Design the housing of a robot joint: it carries gear and motor and passes the load to the next link through a side port. 300 a year, IP54.

Datum: joint axis z, crossed by the port's centreline at z = 0; port towards +x, output towards -z.

- Gear: 110 mm flange, back face at z = -25, twelve M4 on 102 mm, one 4 mm dowel. Its diaphragm, from 61 to 85 mm across, flexes at the back face and must stay free. The output's sealing ring runs below z = -60.
- Shaft seal 32 x 4 mm, from z = -25 up.
- Bearing 37 x 7 mm, from z = -19 up.
- Stator 76 mm, from z = -4 to 16, with windings 72 mm across that stand out 5 mm at each end, and a lead towards the port. A bearing shield closes it at z = 24, with four M2.5 on 83 mm.
- Next link at x = 63: 112 mm recess 1.5 mm deep, ten M4 on 100 mm, one 4 mm dowel.
- Cap: rim slanted 15°, rising towards the port and crossing the axis at z = 45. A 110 mm circuit board lies beneath.

Wires run from board to port. Torque: 150 Nm, 176 Nm in a crash.

Gear, motor and link meet in one piece, so their seats must be true to each other while the rest is thin wall. I investment cast it in A356 and machine only the seats, threads and end faces. Cutting this hollow shape from solid would turn most of the billet into chips.

The barrel is 120 mm across, with a 3.5 mm wall on the motor's side, which leaves 1.5 mm round the board. An 8 mm bulkhead separates gear and motor and takes the gear's M4 threads. In a crash each of the twelve screws sees 176 / 0.051 / 12 = 288 N across it.

The stator sits in a sleeve 90 mm outside. The ring of space between sleeve and barrel carries the wires down to the port, and an open notch lets the motor lead out. Ribs inside the port give the M4 screws metal without thickening its whole wall. The port threads are 12.5 mm deep where there is metal. The two nearest the output end, at z = -48, meet the gear's bore after about 10 mm, too soon for a blind hole under a 9 mm screw end, so I tap them right through. I ask the next link's designer for screws that reach 9 mm in at most: they end 0.7 mm short of the bore, where longer ones would block the gear's way. The two opposite, at z = 48, run through into the wires' space after about 8.5 mm. I set the port screws with medium thread adhesive, spread all round the thread: it also closes these four holes, which would otherwise let water in. A 111.88 mm pilot, 2 mm high, centres the next link.

The part in build123d (millimetres):

```python
"""Large housing."""

from collections import namedtuple
from math import cos, hypot, radians, sin
from types import SimpleNamespace
from build123d import *

WRIST_STEP = 94.7
SLIP = 0.04
PILOT_PLAY = 0.12
LEAD_IN = 0.5
BEARING_PLAY = 0.02  # H7 seat, with retaining compound
Plug = namedtuple("Plug", "name poles pitch hole depth width height")
POWER_PLUG, WRIST_PLUG = Plug("Power plug", 2, 5.7, 2.2, 7, 11.4, 18), Plug("Wrist plug", 2, 3, 1.3, 3.6, 6.4, 14)  # each passes its wire tube
MOTOR_PLUG = Plug("Motor plug", 3, 3.96, 1.6, 7, 12, 16.5)
PHASE_PLUG = Plug("Phase plug", 3, 5.08, 2, 7.5, 15.2, 16.5)
LARGE = SimpleNamespace(
    name="Large", r=60, front=-60, out=64, port=63, port_r=57, blend=8, rim=45, top=76, crown=10, posts=4, post_r=50,
    socket_d=116, band=11, rubber=1.5,
    wall=3.5, cap_wall=2.5, port_bore=106, land_d=112, land=2,
    m=4, seam=10, seam_start=0, seam_screw=12, spigot=109, spigot_bore=90,
    gear_d=110, gear_pcd=102, gear_bolts=12, gear_face=-57, race=21, ring_d=85, ring_pcd=77, ring=10, cup_d=62, gear_screw=30, flange_screw=16,  # size 25 strain wave gear
    bulkhead=(-25, -17), seal=(32, 4), bearing=(25, 37, 7), bearing_z=(-19, 22), wave_strip=0.5, rotor_bore=19, tube_d=18,
    stator_d=76, stator_bore=48, stack=(-4, 16), winding=5, sleeve_r=45, sleeve_top=24, notch=7, relief=52,
    brake_angle=180, top_post=10, plug_x=36, motor=PHASE_PLUG, motor_y=11.5, power=POWER_PLUG, power_y=(-2.5, -14.5), bus=(20, 22), rise_x=51.5, wire=2.8, motor_wire=2,
    disc=(30.5, 46.5, 0.7), disc_free=1.6, disc_height=0.95, disc_force=215,  # the clutch slips at 1.75 N m, 176 N m at the joint
    nut_d=50, nut_pitch=0.75, star_hub=31, spoke=(7.5, 2.1), spoke_blend=12,
    rated=87, peak=150)  # 9.1 A and 15.7 A at 0.135 N m/A, with 70 % left after the gear; full speed takes 43 V
SMALL = SimpleNamespace(
    name="Small", r=38, front=-40, out=44, port=WRIST_STEP - 44, port_r=36.5, blend=6, rim=31, top=59, crown=8, posts=3, post_r=29,
    socket_d=72, band=9, rubber=1.5,
    wall=2.5, cap_wall=2, port_bore=62, land_d=72, land=9,
    m=3, seam=8, seam_start=22.5, seam_screw=10, spigot=64, spigot_bore=52,
    gear_d=70, gear_pcd=64, gear_bolts=8, gear_face=-38, race=14, ring_d=50, ring_pcd=44, ring=7, cup_d=35, gear_screw=20, flange_screw=12,  # size 14 strain wave gear
    bulkhead=(-15, -9), seal=(21, 3), bearing=(15, 24, 5), bearing_z=(-10.5, 16), wave_strip=0.3, rotor_bore=11, tube_d=10,
    stator_d=43, stator_bore=26, stack=(-2, 10), winding=3, sleeve_r=27, sleeve_top=15, notch=4.5, relief=28,
    brake_angle=120, top_post=6, plug_x=21, motor=MOTOR_PLUG, motor_y=10, power=WRIST_PLUG, power_y=(-1.5, -11), bus=(12, 15), rise_x=31.5, wire=1.8, motor_wire=1.1,
    disc=(20.4, 31.7, 0.4), disc_free=1.1, disc_height=0.6, disc_force=80,  # the clutch slips at 0.39 N m, 39 N m at the joint
    nut_d=35, nut_pitch=0.5, star_hub=19, spoke=(4.6, 2), spoke_blend=6,
    rated=11, peak=28)
RIM_SLANT = 15
RELIEF = 1
SHIELD = 7
SEAM_KEY = 3
PORT_DOWEL_AT = 63
DRAW = 0.1  # a seam's countersinks lie off its threads by this, so that the screws' cones draw its faces together
for size in (LARGE, SMALL):
    size.brake_r, size.deck = (size.stator_d / 2 + size.sleeve_r) / 2, size.sleeve_top + SHIELD
    size.end_d, size.core_d = size.bearing[0] - 1, size.bearing[0] + 2.5
    size.lip_d = size.bearing[0] + (size.bearing[1] - size.bearing[0]) * 0.5
    size.lining_d = size.lip_d - 1.5
    size.board_r, size.bush_d = size.r - size.wall - 1.5, size.tube_d + 2
    size.lead_z = size.stack[1] + size.winding / 2 - 0.5
PORT_PCD = 100
METRIC = {2.5: (0.45, 2.9, 4.5, 2), 3: (0.5, 3.4, 5.5, 2.5), 4: (0.7, 4.5, 7, 3), 5: (0.8, 5.5, 8.5, 4), 6: (1, 6.6, 10, 5), 8: (1.25, 9, 13, 6)}
SINK = 2.24  # ISO 10642 head, in thread diameters
FOOTED = (Align.CENTER, Align.CENTER, Align.MIN)


def corners(points):
    """The outline with its corners broken where a point has a third number."""
    out = []
    for before, point, after in zip(points[-1:] + points[:-1], points, points[1:] + points[:1]):
        for other in (before, after) if len(point) > 2 else ():
            share = point[2] / hypot(other[0] - point[0], other[1] - point[1])
            out.append((point[0] + (other[0] - point[0]) * share, point[1] + (other[1] - point[1]) * share))
        if len(point) == 2:
            out.append(point)
    return out


def outline(points, plane=Plane.XZ):
    points = corners(points)
    if sum(a[0] * b[1] - a[1] * b[0] for a, b in zip(points, points[1:] + points[:1])) < 0:
        points.reverse()
    with BuildSketch(plane) as sketch:
        Polygon(*points, align=None)
    return sketch.sketch


def ring(bore, d, z0, z1, mode=Mode.ADD):
    revolve(outline([(bore / 2, z0), (d / 2, z0), (d / 2, z1), (bore / 2, z1)]), Axis.Z, mode=mode)


def circle_of(pcd, count, z, start=0, down=False):
    return [Rot(0, 0, start + 360 * k / count) * Pos(pcd / 2, 0, z) * Rot(180 * down, 0, 0) for k in range(count)]


def seam_seats(s, d):
    """Seats of a seam's radial screws on the diameter d. The seam's faces meet at z = 0; socket and spigot overlap below."""
    return [Rot(0, 0, s.seam_start + 360 * k / s.seam) * Pos(d / 2, 0, -s.band / 2) * Rot(0, 90, 0) for k in range(s.seam)]


Holes = namedtuple("Holes", "seats d depth thread pitch thread_depth sink ream through", defaults=(0, 0, 0, 0, False, False))


def sunk(seats, m, depth):
    return Holes(seats, METRIC[m][1], depth, sink=SINK * m, through=True)


def reamed(seats, d, depth, through=False):
    return Holes(seats, d, depth, ream=True, through=through)


def tapped(seats, m, depth, through=False, pitch=None):
    pitch = pitch or METRIC[m][0]
    return Holes(seats, round(m - pitch + 0.01, 1), depth if through else depth + 3 * pitch, m, pitch, depth, through=through)


def drill(sets):
    for h in sets:
        r, deep = h.d / 2, -h.depth
        if h.thread:
            side = [(h.thread / 2, 0.5), (h.thread / 2, -h.thread_depth)] + ([] if h.through else [(r, -h.thread_depth), (r, deep)])
        elif h.sink:
            side = [(h.sink / 2 + 0.5, 0.5), (r, r - h.sink / 2), (r, deep)]
        elif h.ream and not h.through:
            r, deep = r - 0.1, deep - 0.5
            side = [(h.d / 2, 0.5), (h.d / 2, -h.depth), (r, -h.depth), (r, deep)]
        else:
            side = [(r, 0.5), (r, deep)]
        tool = revolve(outline([(0, 0.5), *side, (0, deep - 0.6 * r * (not h.through and bool(h.thread or h.ream)))]), Axis.Z, mode=Mode.PRIVATE)
        with Locations(*h.seats):
            add(tool, mode=Mode.SUBTRACT)


def turned(profile, holes=()):
    with BuildPart() as piece:
        revolve(outline(profile), Axis.Z)
        drill(holes)
    return piece.part


def washer(bore, d, z0, z1):
    with BuildPart() as piece:
        ring(bore, d, z0, z1)
    return piece.part


def socket_holes(s, seam):
    """A large seam's socket is a thin skirt that hangs from the output flange; a small seam's is the mouth of the next housing."""
    return sunk([seam * Pos(0, 0, DRAW if s is LARGE else -DRAW) * seat for seat in seam_seats(s, s.socket_d)], s.m, (s.socket_d - s.spigot) / 2 + 0.5)


KEY_SLOT = (SEAM_KEY + SLIP, (SMALL.band + SEAM_KEY) / 2 + LEAD_IN)


def key_slot(seam):
    with Locations(seam * Pos((SMALL.spigot + SMALL.socket_d) / 4, 0, 0)):
        Box(SMALL.socket_d - SMALL.spigot, KEY_SLOT[0], 2 * KEY_SLOT[1], mode=Mode.SUBTRACT)


def rim_plane(s, lift=0):
    slant = radians(RIM_SLANT)
    return Plane(origin=(0, 0, s.rim), x_dir=(cos(slant), 0, sin(slant)), z_dir=(-sin(slant), 0, cos(slant))).offset(lift)


def port_face(s):
    return Pos(s.port, 0, 0) * Rot(0, 90, 0)


def port_seats(z):
    return circle_of(PORT_PCD, LARGE.seam, z, 180 / LARGE.seam)


def port_dowel(z, down=False):
    return circle_of(PORT_PCD, 1, z, PORT_DOWEL_AT, down)


def gear_seats(s, z):
    return circle_of(s.gear_pcd, s.gear_bolts, z, 180 / s.gear_bolts, down=True)


def gear_dowel(s, z):
    return circle_of(s.gear_pcd, 1, z, 180, down=True)


def shield_seats(s, z):
    return circle_of(2 * s.brake_r, 4, z, s.brake_angle + 45)


def housing_body(s, stock=0):
    """The outside: barrel and side port, blended, and cut to the output end, the port face and the slanted rim."""
    with BuildPart() as body:
        Cylinder(s.r, 4 * s.r, rotation=(0, 0, 180))
        with Locations(Plane.YZ):
            Cylinder(s.port_r, 2 * s.r, align=FOOTED)
        fillet(body.edges().filter_by(GeomType.BSPLINE), s.blend)
        split(bisect_by=Plane.XY.offset(s.front - stock))
        split(bisect_by=Plane.YZ.offset(s.port + stock), keep=Keep.BOTTOM)
        split(bisect_by=rim_plane(s), keep=Keep.BOTTOM)
    return body.part


def gear_room(s, stock=0):
    """The gear seats on its outer flange only; a relief lets the flexspline's diaphragm swing."""
    r, floor, flange = s.gear_d / 2 - stock, s.bulkhead[0] - stock, s.ring_d / 2 + LEAD_IN
    mouth = [(r, s.front - 30)] if stock else [(r + LEAD_IN + 1, s.front - 1), (r, s.front + LEAD_IN)]
    relief = [(flange, floor), (flange, floor + RELIEF), (s.relief / 2, floor + RELIEF), (s.relief / 2, floor)]
    seal = [(0, floor)] if stock else [*relief, (s.seal[0] / 2, floor), (s.seal[0] / 2, floor + s.seal[1]), (0, floor + s.seal[1])]
    return turned([(0, mouth[0][1]), *mouth, (r, floor, 1) if stock else (r, floor), *seal])


def motor_room(s, stock=0):
    """Bearing seat, stator sleeve, the wire way round the sleeve, and the open notch that the motor lead drops into."""
    lip, seat, stator, floor = s.lip_d / 2 - stock, (s.bearing[1] + BEARING_PLAY) / 2 - stock, s.stator_d / 2 - stock, s.bulkhead[1]
    hub, hub_top, shoulder = s.bearing[1] / 2 + 3, s.bearing_z[0] + s.bearing[2], s.stator_d / 2 - 1.5
    as_cast = [0.8] if stock else []
    with BuildPart() as room:
        revolve(outline([(0, s.bulkhead[0] - stock), (lip, s.bulkhead[0] - stock), (lip, s.bearing_z[0] + stock), (seat, s.bearing_z[0] + stock, *as_cast), (seat, hub_top),
                         (hub, hub_top), (hub, floor, 1), (shoulder, floor, 1), (shoulder, s.stack[0] + stock), (stator, s.stack[0] + stock), (stator, s.sleeve_top + stock),
                         (s.sleeve_r, s.sleeve_top + stock), (s.sleeve_r, floor, 1), (s.r - s.wall, floor, 1), (s.r - s.wall, s.top + 30), (0, s.top + 30)]), Axis.Z)
        with BuildSketch(Plane.YZ.offset(stator - 1)):
            with Locations((0, s.lead_z - 2)):
                RectangleRounded(s.notch, s.sleeve_top, 1, align=(Align.CENTER, Align.MIN))
        extrude(amount=s.sleeve_r - stator + 2)
    return room.part


def port_room(s):
    with BuildPart() as room:
        with BuildSketch(Plane(Rot(0, 90, 0))):
            Circle(s.port_bore / 2)
            if s is LARGE:
                with Locations(*[seat * Pos(3, 0) for seat in port_seats(0) + port_dowel(0)]):
                    SlotOverall(15, 9, mode=Mode.SUBTRACT)  # ribs for the port screws and the dowel
        extrude(amount=s.port + 30)
        ring(0, 2 * s.r, s.front - 1, s.bulkhead[1], Mode.SUBTRACT)
        ring(0, 2 * (s.r - s.wall - 2), s.bulkhead[1], s.top, Mode.SUBTRACT)
    return room.part


def housing_holes(s):
    return {"gear": [tapped(gear_seats(s, s.bulkhead[0]), s.m, s.bulkhead[1] - s.bulkhead[0], True), reamed(gear_dowel(s, s.bulkhead[0]), s.m, s.bulkhead[1] - s.bulkhead[0], True)],
            "sleeve": [tapped(shield_seats(s, s.sleeve_top), 2.5, 6.5)],
            "port": [tapped([port_face(s) * seat for seat in port_seats(0)], s.m, 12.5), reamed([port_face(s) * port_dowel(0)[0]], s.m, 5.5)] if s is LARGE else [socket_holes(s, port_face(s))]}  # the large port's threads at z = -48 and 48 run through: screws reach 9 mm in at most, set with thread adhesive


s = LARGE

with BuildPart() as piece:
    add(housing_body(s))
    for room in (gear_room(s), motor_room(s), port_room(s)):
        add(room, mode=Mode.SUBTRACT)
    land = washer(s.land_d - PILOT_PLAY * (s is LARGE), 4 * s.r, -s.land, 1)
    add(port_face(s) * land, mode=Mode.SUBTRACT)
    if s is SMALL:
        socket = turned([(0, 1), (s.spigot / 2 + LEAD_IN + 1, 1), (s.spigot / 2, -LEAD_IN), (s.spigot / 2, -s.band), (0, -s.band)])
        add(port_face(s) * socket, mode=Mode.SUBTRACT)
        key_slot(port_face(s))
    drill(sum(housing_holes(s).values(), []))

result = piece.part
```
